In a toggle clamp, this arm swings a pressing spindle down onto a board. Datum: its lower pivot, with the clamp shut; forward is towards the board.

- It turns on a 6.25 mm pin at the datum. A lever pushes it through another such pin 15 mm above.
- Both pins sit between plates 5.8 mm apart. At the lower one a wave washer takes 0.5 to 1.0 mm of that.
- The spindle is an M8 screw, upright, held by a nut above and one below. The user must be able to set it anywhere from 35 to 60 mm forward.
- The board pushes the spindle up with as much as 735 N.
- On two clamps in three, a fence 16 to 33 mm forward rises 2.5 mm above the lower pivot, and the arm must pass over it. There the spindle's 18 mm pad meets the fence at 42 mm forward, so it is set from 42 mm outwards.
- Workshop air, wood dust. 6,000 a year.

A long slot for the spindle and a thin end for the pivots both come from one strip folded back on itself. Its halves lie together at the pivots, 5.1 mm thick, which leaves 0.7 mm for the wave washer. Further forward they part into a loop 8.5 mm wide, where the M8 spindle slides from about 32 to 63 mm.

The strip is 2.5 mm S355 in its cold-forming grade, from a progressive die that offsets both ends, folds them together and coins the nose. It is then zinc plated.

The loop is 13 mm deep. With the spindle right out, 735 N bends the two strips where that depth ends with 735 x 45.5 / 141 = 237 MPa, two thirds of the steel's 355 MPa yield. The halves part at an easy 20 degrees, since the bending is greatest there.

The underside runs 8 mm above the lower pivot, so it clears the fence by over 5 mm. The 6.4 mm holes leave 0.15 mm of running play.

CAD program (FreeCAD, mm):

```python
"""Arm. The lower pivot, the brief's datum, lies at x = -15, z = 24.5; forward is -x."""

from math import asin, atan2, cos, hypot, pi, radians, sin, tan
import FreeCAD as App
import Part
from FreeCAD import Vector

SHEET, SEAM, BEND_R = 2.5, 0.1, 3
ARM_PIN = (-15, 24.5)
NOSE_PIN = (-15, 39.5)
EYE_R = 6
PIN_HOLE = 6.4
ARM_TIP, ARM_JOGGLE, ARM_THROAT, ARM_H = -85, -35, -33, 13
ARM_TOP = NOSE_PIN[1] + EYE_R
LOOP_SLANT = 20  # eased, as the rated load bends the arm most here
LOOP_W = 2 * BEND_R + SHEET  # the nose is two quarter bends with a short flat between


def strip(points, radius, thickness=SHEET):
    """The section of sheet bent along a centre line, with that inside radius."""
    line = [Vector(x, y, 0) for x, y in points]
    middle = radius + thickness / 2
    edges, corners = [], []
    # up the left side of the line, then back along the other
    for path in (line, line[::-1]):
        u = (path[1] - path[0]).normalize()
        corners.append([path[0] + Vector(-u.y, u.x, 0) * (thickness / 2)])
        for before, corner, after in zip(path, path[1:], path[2:]):
            u = (corner - before).normalize()
            v = (after - corner).normalize()
            half_turn = u.getAngle(v) / 2
            inward = (v - u).normalize()
            centre = corner + inward * (middle / cos(half_turn))
            left_turn = u.x * v.y - u.y * v.x > 0
            r = middle - thickness / 2 if left_turn else middle + thickness / 2
            start = corner - u * (middle * tan(half_turn))
            end = corner + v * (middle * tan(half_turn))
            corners.append([
                centre + (start - centre) * (r / middle),
                centre - inward * r,
                centre + (end - centre) * (r / middle),
            ])
        v = (path[-1] - path[-2]).normalize()
        corners.append([path[-1] + Vector(-v.y, v.x, 0) * (thickness / 2)])
    for here, following in zip(corners, corners[1:] + corners[:1]):
        if len(here) == 3:
            edges.append(Part.Arc(*here).toShape())
        edges.append(Part.LineSegment(here[-1], following[0]).toShape())
    return Part.Face(Part.Wire(edges))


def arm_line():
    """The middle of the arm's strip (x, y), from one pair of eyes round the nose to the other."""
    back, loop = (SEAM + SHEET) / 2, (LOOP_W + SHEET) / 2
    # the ends run 1 mm past the eyes, whose outline trims them
    half = [(ARM_PIN[0] + EYE_R + 1, back), (ARM_JOGGLE, back), (ARM_JOGGLE - (loop - back) / tan(radians(LOOP_SLANT)), loop),
            (ARM_TIP + SHEET / 2, loop)]
    return half + [(x, -y) for x, y in reversed(half)]


def arm_side(tip):
    """The arm's outline from the side, with its pin holes, as a block across the whole loop."""
    under = ARM_TOP - ARM_H
    throat = (ARM_THROAT, under - EYE_R)
    # the straight run from the hollow of the throat to the eye of the arm pin
    dx, dz = ARM_PIN[0] - throat[0], ARM_PIN[1] - throat[1]
    way = atan2(dz, dx) - asin(2 * EYE_R / hypot(dx, dz))

    def arc(centre, first, last):
        return [
            Vector(centre[0] + EYE_R * cos(a), -LOOP_W, centre[1] + EYE_R * sin(a))
            for a in (first, (first + last) / 2, last)
        ]

    hollow = arc(throat, pi / 2, pi / 2 + way)
    arm_eye = arc(ARM_PIN, way - pi / 2, 0)
    nose_eye = arc(NOSE_PIN, 0, pi / 2)
    tip_under = Vector(tip, -LOOP_W, under)
    tip_top = Vector(tip, -LOOP_W, ARM_TOP)
    outline = Part.Wire([
        Part.LineSegment(tip_under, hollow[0]).toShape(),
        Part.Arc(*hollow).toShape(),
        Part.LineSegment(hollow[2], arm_eye[0]).toShape(),
        Part.Arc(*arm_eye).toShape(),
        Part.LineSegment(arm_eye[2], nose_eye[0]).toShape(),
        Part.Arc(*nose_eye).toShape(),
        Part.LineSegment(nose_eye[2], tip_top).toShape(),
        Part.LineSegment(tip_top, tip_under).toShape(),
    ])
    side = Part.Face(outline).extrude(Vector(0, 2 * LOOP_W, 0))
    for x, z in (ARM_PIN, NOSE_PIN):
        side = side.cut(Part.makeCylinder(PIN_HOLE / 2, 2 * LOOP_W + 2, Vector(x, -LOOP_W - 1, z), Vector(0, 1, 0)))
    return side


arm = strip(arm_line(), BEND_R).extrude(Vector(0, 0, ARM_TOP + 1))
arm = arm.common(arm_side(ARM_TIP - 1))

result = arm
Part.show(result)
```
